Users of a gas regulator must see from a step away whether it is on. A coloured mark on the black ASA knob tells them, and this is that mark.

- It sits in a round pocket, 6.1 mm in diameter and 0.8 mm deep. In the middle of the pocket's floor is a 2.5 mm hole.
- It must lie flat on the floor and stay in for the knob's life.
- It should be felt with a finger but stand no more than 1 mm above the knob's face.
- Hands, gloves and cloths rub over it.
- Sun, rain and salt air, −20 to +50 °C; the colour must last.
- 300,000 a year.

The colour should go right through the piece, because a printed mark would rub off. It is a red ASA moulding, the same plastic as the knob, so both weather and expand alike. It is glued in.

The diameter is 6.0 mm, which leaves 0.05 mm all round in the pocket. The rim is 1.2 mm high and so stands 0.4 mm above the knob's face, enough to feel. The middle lies 0.15 mm lower than the rim, so the rim takes most of the rubbing. The rim's outer edge is rounded to 0.2 mm.

The mould is gated in the middle of the back. Any stub left there falls into the 2.5 mm hole, and the back still lies flat.

CAD program (CadQuery, mm):

```python
"""Dot."""

import cadquery as cq

DOT_D = 6
DOT_T = 0.8

result = (
    cq.Workplane("XZ")
    .lineTo(DOT_D / 2, 0)
    .lineTo(DOT_D / 2, DOT_T + 0.4 - 0.2)
    .tangentArcPoint((-0.2, 0.2))
    .lineTo(DOT_D / 2 - 0.6, DOT_T + 0.4)
    .lineTo(DOT_D / 2 - 0.8, DOT_T + 0.25)
    .lineTo(0, DOT_T + 0.25)
    .close()
    .revolve(360, (0, 0, 0), (0, 1, 0))
)
```
